- Holds the ball joint at one end of a steering tie rod. Datum: ball centre, stud along +z, rod along +x.
- Bar: M10 x 1.25 right-hand, end face at x = 36, shank to reach x = 63. An 8 mm jam nut on the shank needs 1 mm spare. In service the shank screws out by up to 10 mm.
- Ball 18 mm, stud neck 10 mm, tilt 18° every way. The stud enters from the back; its collar is 14.5 mm.
- Plastic seat, 21.04 mm outside, pressed in from the back. Its straight fingers must be bent in over the ball.
- Closing plate, 23.6 x 1.9 mm, seated at z = -9.6 and held for good.
- Boot: 22.7 mm bore, foot from z = 2 to 5.8, bulge 33 mm across above.
- Loads: 1,500 N along x, 500 N along z.
- Back no lower than z = -17.
- 50,000 a year, plus as many left-handed; one pair of forging dies for both.

Both hands come from one C45 drop forging, and only the thread differs. The dies part on one flat plane, with 5° of draft, and sink a pocket that saves boring.

The shank must lie on the ball's axis, yet the boot is in the way. So the neck drops to z = 0.7, under the boot, and ramps up to the shank's shoulder. It runs about 3.3 mm off the load line and sees roughly 50 MPa from the 1,500 N, and 65 MPa more from the 500 N along z.

The shank is the weak spot. Screwed out by 10 mm, it bends where it enters the jam nut, 38 mm from the ball: 500 N x 38 mm on the thread's 8.47 mm core makes about 320 MPa, and 345 MPa with the 1,500 N. Normalised C45 yields at about 340 MPa, so the forgings must be quenched and tempered to a yield of at least 430 MPa before they are machined.

The 21 mm bore ends in a spherical ledge, which bends the seat's fingers in as it is pressed home. The mouth is 16 mm: the collar passes, the ball can't, and the neck tilts 21.2°. The boot's groove is 23.4 mm across, so the rubber grips, under a 25 mm rim that keeps it on.

At the back, a 1 mm lip is rolled in by 45° over the plate, with a 1.5 mm inside radius so that it bends without cracking. It ends at z = -13.2. The thread starts from an 8.3 mm relief with 1 mm radii.

The part in FreeCAD (millimetres):

```python
"""Housing RH. The two housings differ only in the hand of the shank's thread."""

import FreeCAD as App
import Part
from FreeCAD import Vector
from math import asin, atan2, cos, degrees, radians, sin, sqrt, tan

CENTRES = 406
THREAD = 10
BAR_L = 334
NUT_H = 8
BAR_END = (CENTRES - BAR_L) / 2
NUT_GAP = 1
SHOULDER = BAR_END - NUT_H - NUT_GAP
SHANK_END, TIP_CHAMFER = SHOULDER + 36, 1
RELIEF_D, RELIEF_W, RELIEF_R = 8.3, 2, 1
SHOULDER_D, SHOULDER_CHAMFER = 12, 30
CUP_D, PARTING, DRAFT, STOCK = 30, -3.5, 5, 1
NECK_W, FLARE_X, ROOT_X, ROOT_W, TIP_R = 12.6, 26, 6, 26, 4
NECK_TOP, NECK_BOTTOM, RAMP_FOOT, RAMP_HEAD, SHOULDER_TOP, SHOULDER_BOTTOM = 0.7, -8.5, 19.5, 25, 6, -6.5
EDGE_R, BEND_R, BLEND_R, CUP_R = 2, 3, 2, 1.5
SEAM_OUT, SEAM_T = 0.2, 0.6  # what the trimming die leaves of the flash
BOOT_SEAT = 2
GROOVE_D, GROOVE_W, BOSS_D, BOSS_TOP, BOSS_CHAMFER = 23.4, 3.8, 25, 7.8, 0.4
BORE, BORE_LEAD, MOUTH_D = 21, 0.2, 16
MOUTH_Z = sqrt(BORE**2 - MOUTH_D**2) / 2
PLATE_SEAT, RECESS_D, RECESS_R = -9.6, 24, 0.2
PLATE_T = 1.9
PLATE_EDGE = 0.25
LIP_ROOT, LIP_END = -10.3, -13.2  # the lip is rolled in by 45 degrees
LIP_T, LIP_R = 1, 1.5  # its thickness and inside radius
LIP_OUT, BACK_CHAMFER = RECESS_D / 2 + LIP_T, 30
FORGED_BACK = -14.5  # stock for the lip
POCKET_FLOOR, POCKET_DRAFT, POCKET_R = 3, 7, 3  # sunk in the forging
STEM_D = 10
TILT = degrees(asin(MOUTH_D / BORE) - asin(STEM_D / BORE))  # the stem lies against the mouth, which is flared to this angle

ORIGIN, X_AXIS, Z_AXIS = Vector(0, 0, 0), Vector(1, 0, 0), Vector(0, 0, 1)


def line(start, end):
    return Part.LineSegment(start, end).toShape()


def arc(start, middle, end):
    return Part.Arc(start, middle, end).toShape()


def section(*corners):
    """A face in the XZ plane through corners (x, z), or (x, z, radius) where they are rounded."""
    points = [Vector(c[0], 0, c[1]) for c in corners]
    runs = []
    for i, corner in enumerate(corners):
        point = points[i]
        if len(corner) == 2:
            runs.append([point])
            continue
        radius = corner[2]
        back = (points[i - 1] - point).normalize()
        ahead = (points[(i + 1) % len(points)] - point).normalize()
        half = back.getAngle(ahead) / 2
        setback = radius / tan(half)
        middle = point + (back + ahead).normalize() * (radius / sin(half) - radius)
        runs.append([point + back * setback, middle, point + ahead * setback])
    edges = []
    for previous, run in zip(runs[-1:] + runs[:-1], runs):
        edges.append(line(previous[-1], run[0]))
        if len(run) == 3:
            edges.append(arc(*run))
    return Part.Face(Part.Wire(edges))


def slope(angle):
    return tan(radians(angle))


def cup_radius(z):
    return CUP_D / 2 - abs(z - PARTING) * slope(DRAFT)


def pocket_section():
    """What the lower die's punch sinks into the back of the cup"""
    mouth = BORE / 2 - STOCK
    floor = mouth - (POCKET_FLOOR - FORGED_BACK) * slope(POCKET_DRAFT)
    return section(
        (0, POCKET_FLOOR), (floor, POCKET_FLOOR, POCKET_R), (mouth, FORGED_BACK, CUP_R),
        (CUP_D / 2, FORGED_BACK), (CUP_D / 2, FORGED_BACK - STOCK), (0, FORGED_BACK - STOCK),
    )


def make_forging():
    """Either housing as it leaves the dies: the cranked neck with the stock for the shank, and the cup."""
    tip, top, side = SHANK_END + 2 * STOCK, BOSS_TOP + STOCK, NECK_W / 2
    # The neck flares to its root in an arc tangent to its sides
    half_turn = atan2(ROOT_W / 2 - side, FLARE_X - ROOT_X)
    flare_r = (FLARE_X - ROOT_X) / sin(2 * half_turn)

    def plan(z, inset):
        """The neck's outline at height z, drawn in by inset"""
        r, corner_r = flare_r + inset, TIP_R - inset
        flare = [
            Vector(FLARE_X - r * sin(a), side + flare_r - r * cos(a), z)
            for a in (2 * half_turn, half_turn, 0)
        ]
        corner = [
            Vector(tip - TIP_R + corner_r * sin(a), side - TIP_R + corner_r * cos(a), z)
            for a in (0, radians(45), radians(90))
        ]
        p = [Vector(0, flare[0].y, z)] + flare + corner
        p += [Vector(v.x, -v.y, z) for v in reversed(p)]
        return Part.Wire([
            line(p[0], p[1]), arc(p[1], p[2], p[3]), line(p[3], p[4]), arc(p[4], p[5], p[6]),
            line(p[6], p[7]),
            arc(p[7], p[8], p[9]), line(p[9], p[10]), arc(p[10], p[11], p[12]), line(p[12], p[13]),
            line(p[13], p[0]),
        ])

    profile = section(
        (ROOT_X, NECK_BOTTOM), (SHOULDER, SHOULDER_BOTTOM, BEND_R), (tip + STOCK, SHOULDER_BOTTOM), (tip + STOCK, SHOULDER_TOP),
        (RAMP_HEAD, SHOULDER_TOP, BEND_R), (RAMP_FOOT, NECK_TOP, BEND_R), (ROOT_X, NECK_TOP),
    ).extrude(Vector(0, 2 * CUP_D, 0)).translated(Vector(0, -CUP_D, 0))
    height = top - PARTING
    inset = height * slope(DRAFT)
    neck = Part.makeLoft(
        [plan(PARTING - height, inset), plan(PARTING, 0), plan(PARTING + height, inset)], True, True
    ).common(profile)
    crown_edges = []
    for face in neck.Faces:
        u0, u1, v0, v1 = face.ParameterRange
        if abs(face.normalAt((u0 + u1) / 2, (v0 + v1) / 2).z) > 0.5:
            crown_edges += [e for e in face.Edges if abs(e.CenterOfMass.y) > 1 or e.CenterOfMass.x > SHANK_END]
    neck = neck.makeFillet(EDGE_R, crown_edges)
    cup = section(
        (0, FORGED_BACK), (-cup_radius(FORGED_BACK), FORGED_BACK, CUP_R), (-CUP_D / 2, PARTING),
        (-cup_radius(top), top, CUP_R), (0, top),
    ).revolve(ORIGIN, Z_AXIS, 360)
    # Blend where the neck runs into the cup
    forging = neck.fuse(cup)
    junction = [
        e for e in forging.Edges
        if e.CenterOfMass.x > ROOT_X and all(v.X < CUP_D / 2 for v in e.Vertexes)
    ]
    forging = forging.makeFillet(BLEND_R, junction)
    seam_z = PARTING - SEAM_T / 2
    seam = Part.Face(plan(seam_z, -SEAM_OUT)).extrude(Vector(0, 0, SEAM_T))
    seam = seam.fuse(Part.makeCylinder(CUP_D / 2 + SEAM_OUT, SEAM_T, Vector(0, 0, seam_z))).removeSplitter()
    return forging.fuse(seam).cut(pocket_section().revolve(ORIGIN, Z_AXIS, 360))


def lip_section(rolled):
    """The lip stands straight until it is rolled down on the plate's edge."""
    recess, bend = RECESS_D / 2, PLATE_SEAT - PLATE_T + RECESS_R + PLATE_EDGE
    root, knee, across = [(recess, LIP_ROOT), (LIP_OUT, LIP_ROOT)], bend - LIP_T * slope(22.5), LIP_T * sqrt(0.5)
    tip = LIP_OUT + LIP_END - knee
    lip = section(*root, (LIP_OUT, knee, LIP_R + LIP_T), (tip, LIP_END), (tip - across, LIP_END + across), (recess, bend, LIP_R))
    length = round(lip.Area * lip.CenterOfMass.x / (LIP_T * (recess + LIP_T / 2)), 1)
    return lip if rolled else section(*root, (LIP_OUT, LIP_ROOT - length), (recess, LIP_ROOT - length))


rolled = True

r, recess, relief_end = THREAD / 2, RECESS_D / 2, SHOULDER + RELIEF_W
housing = make_forging()

# Shank
housing = housing.cut(section(
    (SHOULDER - 3 * slope(SHOULDER_CHAMFER), SHOULDER_D / 2 + 3), (SHOULDER, SHOULDER_D / 2), (SHOULDER, RELIEF_D / 2, RELIEF_R),
    (relief_end, RELIEF_D / 2, RELIEF_R), (relief_end + r - RELIEF_D / 2, r), (SHANK_END - TIP_CHAMFER, r), (SHANK_END, r - TIP_CHAMFER),
    (SHANK_END, 0), (SHANK_END + 3 * STOCK, 0), (SHANK_END + 3 * STOCK, SHOULDER_D / 2 + 3),
).revolve(ORIGIN, X_AXIS, 360))

# Boot groove and flared mouth
flare = MOUTH_D / 2 + (BOSS_TOP - MOUTH_Z) * slope(TILT)
housing = housing.cut(section(
    (0, MOUTH_Z), (MOUTH_D / 2, MOUTH_Z), (flare, BOSS_TOP), (BOSS_D / 2 - BOSS_CHAMFER, BOSS_TOP), (BOSS_D / 2, BOSS_TOP - BOSS_CHAMFER),
    (BOSS_D / 2, BOOT_SEAT + GROOVE_W), (GROOVE_D / 2, BOOT_SEAT + GROOVE_W), (GROOVE_D / 2, BOOT_SEAT),
    (CUP_D / 2, BOOT_SEAT), (CUP_D / 2, BOSS_TOP + 2 * STOCK), (0, BOSS_TOP + 2 * STOCK),
).revolve(ORIGIN, Z_AXIS, 360))

# Ledge, bore, plate shoulder and lip
housing = housing.cut(Part.makeSphere(BORE / 2))
housing = housing.cut(section(
    (0, 0), (BORE / 2, 0), (BORE / 2, PLATE_SEAT + BORE_LEAD), (BORE / 2 + BORE_LEAD, PLATE_SEAT), (recess, PLATE_SEAT, RECESS_R),
    (recess, LIP_ROOT), (LIP_OUT, LIP_ROOT), (CUP_D / 2, LIP_ROOT + (CUP_D / 2 - LIP_OUT) * slope(BACK_CHAMFER)),
    (CUP_D / 2, FORGED_BACK), (0, FORGED_BACK),
).revolve(ORIGIN, Z_AXIS, 360))
housing = housing.fuse(lip_section(rolled).revolve(ORIGIN, Z_AXIS, 360))

result = housing.removeSplitter()
Part.show(result)
```
